Please design the lower bearing of a post that stands through a deck and can be turned by hand. Heights are from the deck's underside.

- Deck: steel, 6.35 mm thick, with a reamed 25 mm hole.
- Post: a ground tail of 19.9 mm comes down through the hole and ends 0.3 mm above the underside. An M16 thread runs from 3.7 to 29.7 mm below it.
- Below: a 30 mm washer and a lock nut, 22.6 mm high together, are run up from underneath against your part until the end play is gone.

At worst the post lifts with 4,000 N and presses sideways on the bush with 800 N. Dry indoor use; one piece a year.

Two jobs meet here: guiding the tail and passing the lift into the deck. Phosphor bronze suits a steel tail that turns slowly, and one piece is simply turned from bar.

The bush goes in from below, so lift pulls its flange against the plate and never works on the press fit. The seat is 25.04 mm for the 25 mm hole and 6 mm long, just short of the deck's top. The bore is 20 mm, which leaves 0.1 mm for the tail before pressing closes it a little. Over 4.7 mm of contact, 800 N gives about 8.5 MPa.

The flange is 50 mm across and 5 mm thick. It bears on the deck with 4,000/1,470 = 2.7 MPa on average, and leaves thread for the whole nut. Chamfers of 0.5 mm lead the bush and the tail in.

The model, in build123d:

```python
"""Post bush. Pressed into the deck from below, so that the post's lift draws its flange against the plate.

z = 0 is the flange's lower face, 5 mm below the deck's underside; +z is up.
"""

from build123d import *

LEAD_IN = 0.5
PRESS = 0.04
POST_BUSH_BORE, POST_BUSH_D, POST_BUSH_LENGTH, POST_FLANGE_D, POST_FLANGE = 20, 25, 6, 50, 5


def half_section(*points):
    """The outline (radius, height) of a turned piece."""
    with BuildSketch(Plane.XZ) as sketch:
        Polygon(*points, align=None)
    return sketch.sketch


bore, seat, flange, top, c = POST_BUSH_BORE / 2, (POST_BUSH_D + PRESS) / 2, POST_FLANGE_D / 2, POST_FLANGE + POST_BUSH_LENGTH, LEAD_IN
with BuildPart() as bush:
    revolve(half_section((bore, 0), (flange - c, 0), (flange, c), (flange, POST_FLANGE), (seat, POST_FLANGE), (seat, top - c), (seat - c, top),
                         (bore + c, top), (bore, top - c)), Axis.Z)

result = bush.part
```
